- 12,000 a year, for small indoor robots that steer by skidding their wheels sideways.
- Job: grip on smooth, dusty floors. It must be replaceable by hand, without glue.
- Datum: middle of the tyre on the axle, z outward.
- Hub: a hard plastic drum 27.4 mm across, with a ribbed flange 35 mm across from z = -4.1 to 4.1. The outer face is at z = 6. Inward of the flange the drum is cut into twelve teeth, about 3.2 mm wide, ending at z = -7.4.
- The axle runs 21.75 mm above the floor.
- Neighbours: the next axle is 48 mm away with an equal wheel, a plate lies 25.8 mm above the axle, and a plate edge stands at z = -13.
- Load: 1.1 N normally, 18.8 N when a hand presses on the robot. Drive torque is up to 60 N mm.

Axle height fixes the diameter at 43.5 mm, which leaves 4.5 mm to the next tyre. I make it 18 mm wide, so 4 mm remains to the plate edge.

It is compression moulded in natural rubber, which stretches far and recovers. That matters twice: a bead of 26.6 mm must stretch 29 % to come off the mould's 34.2 mm core, and 32 % to pass the 35 mm flange.

On the hub it is held by its own tension. The bore is moulded 0.4 mm under the hub on the radius, about 3 % at the beads, which sit either side of the flange. Whether that holds 60 N mm without creeping round is to be tested. Inside, the shell is hollow to 13 mm width, so the beads have room to bend as they go over. The flange backs the tread under a hand's load.

Twenty S-shaped grooves, 2.4 mm wide and up to 1.9 mm deep, give edges in both directions for driving and skidding. Some 2.6 mm of rubber stays beneath them. The tread halves part at the middle, where a thin rib crosses each groove.

CAD program (CadQuery, mm):

```python
"""Tyre."""

import cadquery as cq

TYRE_D = 43.5
TYRE_W = 18
CROWN_W, CROWN_DROP = 12, 0.4
SIDEWALL_OUT_R, SIDEWALL_IN_R = 19.2, 15
LIP_EDGE, BEAD_Z = 1, 4.8
GROOVES = 20
GROOVE_W, GROOVE_DEPTH = 2.4, 2
GROOVE_SWING, GROOVE_BEND = 1.3, 4.5  # the belly of each half of the S: sideways, and along the axle
GROOVE_RETURN = 0.5  # it swings back this far over the shoulder
GROOVE_END_R = 18.8
SEAM_W, SEAM_H = 0.4, 0.1  # the mould's seam round the middle of the tread
TREAD_RIB_W, TREAD_RIB_DROP = 0.8, 0.2
HOLLOW_W, BEAD_LAND = 13, 1.2
TYRE_STRETCH = 0.4  # the bore is moulded this much under the hub, on the radius
DRUM_D = 27.4
FLANGE_D, FLANGE_W = 35, 8.2  # inside the tyre
ROOT_FILLET = 0.5

crown, half = TYRE_D / 2, TYRE_W / 2
bead, channel, side = DRUM_D / 2 - TYRE_STRETCH, FLANGE_D / 2 - TYRE_STRETCH, FLANGE_W / 2
shoulder = (crown - CROWN_DROP, CROWN_W / 2)
floor, rib = crown - GROOVE_DEPTH, TREAD_RIB_W / 2
end, past = GROOVE_SWING - GROOVE_RETURN, half + rib
edge = GROOVE_W / 2

# its floor, with the rib on the parting line
groove_floor = (
    cq.Workplane("XZ")
    .polyline([(0, 0), (crown - TREAD_RIB_DROP, 0), (crown - TREAD_RIB_DROP, rib), (floor, rib),
               (floor, CROWN_W / 2), (GROOVE_END_R, half), (GROOVE_END_R, TYRE_W), (0, TYRE_W)])
    .close()
    .revolve(360, (0, 0), (0, 1))
    .mirror("XY", union=True)
)
groove = (
    cq.Workplane("YZ", origin=(SIDEWALL_IN_R, 0, 0))  # an S across the tread
    .moveTo(-end - edge, -past)
    .threePointArc((-GROOVE_SWING - edge, -GROOVE_BEND), (-edge, 0))
    .threePointArc((GROOVE_SWING - edge, GROOVE_BEND), (end - edge, past))
    .lineTo(end + edge, past)
    .threePointArc((GROOVE_SWING + edge, GROOVE_BEND), (edge, 0))
    .threePointArc((-GROOVE_SWING + edge, -GROOVE_BEND), (-end + edge, -past))
    .close()
    .extrude(half)
    .cut(groove_floor)
)
grooves = cq.Workplane("XY").polarArray(0, 0, 360, GROOVES).eachpoint(lambda loc: groove.val().moved(loc))

# the tread leaves the seam parallel to the axle
tread_drop, tread_run = crown - SEAM_H - shoulder[0], shoulder[1] - SEAM_W / 2
tread_r = (tread_drop**2 + tread_run**2) / (2 * tread_drop)
tyre = (
    cq.Workplane("XZ")
    .moveTo(crown, 0)
    .lineTo(crown, SEAM_W / 4)
    .lineTo(crown - SEAM_H, SEAM_W / 2)
    .radiusArc(shoulder, -tread_r)
    .tangentArcPoint((SIDEWALL_OUT_R, half), relative=False)
    .lineTo(SIDEWALL_IN_R, half)
    .lineTo(bead, BEAD_Z)
    .lineTo(bead, side)
    .lineTo(bead + BEAD_LAND, side)
    .lineTo(channel - BEAD_LAND, HOLLOW_W / 2)
    .lineTo(channel, HOLLOW_W / 2)
    .lineTo(channel, 0)  # a shell, whose beads hug the hub's flange
    .close()
    .revolve(360, (0, 0), (0, 1))
)
tyre = tyre.faces(">Z").edges("%CIRCLE").edges(cq.selectors.RadiusNthSelector(0)).fillet(LIP_EDGE)
tyre = (
    tyre.edges("%CIRCLE")
    .filter(lambda e: abs(e.Center().z - HOLLOW_W / 2) < 0.01)
    .fillet(ROOT_FILLET)
)
tyre = tyre.mirror("XY", union=True).cut(grooves)

result = tyre
```
